The operator opens this door every time wire is threaded through a robot's feeder. It hinges at the top and needs to show the whole front half of the mechanism.

Interfaces:
- Case 302 mm long and 204 mm high over the closed door, with a 45 degree bevel of 24 × 24 mm along its upper front edge. The end walls' front, bevelled and top edges lie 1.5 mm inside these faces, and the door closes over them.
- The hinge seam runs along the top, 65.5 mm behind the front face. Two steel hinge leaves, 50 × 15 mm, are welded on at 79 and 223 mm from the inlet end; the pair may carry 6 kg.
- A bought slide latch snaps into a 20 × 38 mm cut-out, upright, centred 151 mm from the inlet end and 50 mm above the bottom edge. It grips sheet 1.5 mm thick.

The door swings almost right over and is slammed shut in a dusty welding shop. Quantity: 400 a year.

To open the whole front, the door takes in the side, the bevel and the top up to the seam. One sheet with two 45 degree folds makes all three, and the folds stiffen it along its length without a frame.

The latch settles the thickness at 1.5 mm. In DC01 the flat is about 253 × 302 mm, so the door weighs 253 × 302 × 1.5 × 7.85e-6 = 0.9 kg, well within the hinges' 6 kg. DC01 also folds easily and takes the hinges' plug welds.

The top edge stops 0.25 mm short of the seam so that it doesn't rub. The only opening is the latch's 20 × 38 mm window, with 1 mm corners. The blank is laser cut, folded and brushed along its edges because hands hold them. It is painted only after the hinge leaves are welded on, since plug welds need bare steel and would burn the paint.

The model, in FreeCAD:

```python
"""Feeder door, lying with its outer face up: x runs up the front from the bottom edge, and y along the case, with the inlet end at y = -189.
FEEDER_X, FEEDER_Y, FEEDER_Z and LATCH_AT are places on the robot, not distances from the case's edges."""

import math
import FreeCAD as App
import Part
from FreeCAD import Vector

FEEDER_X, FEEDER_Y, FEEDER_Z, FEEDER_SEAM, FEEDER_BEVEL, FEEDER_SHEET, SEAM_GAP = (-189, 113), (-126, 31), (136, 340), -34.5, 24, 1.5, 0.25
LATCH_AT = (-38, 186)
LATCH_HOLE = (20, 38)

FEEDER_HIGH = FEEDER_Z[1] - FEEDER_Z[0]


def bend(centre, r, start):
    """The ends and middle of a 45 degree arc, clockwise from the start angle."""
    angles = [math.radians(start - turn) for turn in (0, 22.5, 45)]
    return [centre + Vector(math.cos(a), 0, math.sin(a)) * r for a in angles]


def line(a, b):
    return Part.LineSegment(a, b).toShape()


def arc(points):
    return Part.Arc(*points).toShape()


t = FEEDER_SHEET
y0, y1 = FEEDER_X
bottom = t - (FEEDER_Y[1] - FEEDER_SEAM - SEAM_GAP)

# Both bends have inside radius t and outside radius 2 * t
back = 2 * t * math.tan(math.radians(22.5))
upper = Vector(FEEDER_HIGH - FEEDER_BEVEL - back, y0, -t)
lower = Vector(FEEDER_HIGH - 2 * t, y0, t - FEEDER_BEVEL - back)
outer_1, outer_2 = bend(upper, 2 * t, 90), bend(lower, 2 * t, 45)
inner_1, inner_2 = bend(upper, t, 90), bend(lower, t, 45)

# Section of the folded sheet
start_out, start_in = Vector(0, y0, t), Vector(0, y0, 0)
end_out, end_in = Vector(FEEDER_HIGH, y0, bottom), Vector(FEEDER_HIGH - t, y0, bottom)
section = Part.Wire([
    line(start_out, outer_1[0]),
    arc(outer_1),
    line(outer_1[2], outer_2[0]),
    arc(outer_2),
    line(outer_2[2], end_out),
    line(end_out, end_in),
    line(end_in, inner_2[2]),
    arc(inner_2[::-1]),
    line(inner_2[0], inner_1[2]),
    arc(inner_1[::-1]),
    line(inner_1[0], start_in),
    line(start_in, start_out),
])
door = Part.Face(section).extrude(Vector(0, y1 - y0, 0))

# Latch hole, with its corners rounded
(x, z), (w, h) = LATCH_AT, LATCH_HOLE
window = Part.makeBox(h, w, t + 2, Vector(z - FEEDER_Z[0] - h / 2, x - w / 2, -1))
window = window.makeFillet(1, [e for e in window.Edges if e.BoundBox.ZLength > t])

result = door.cut(window)
Part.show(result)
```
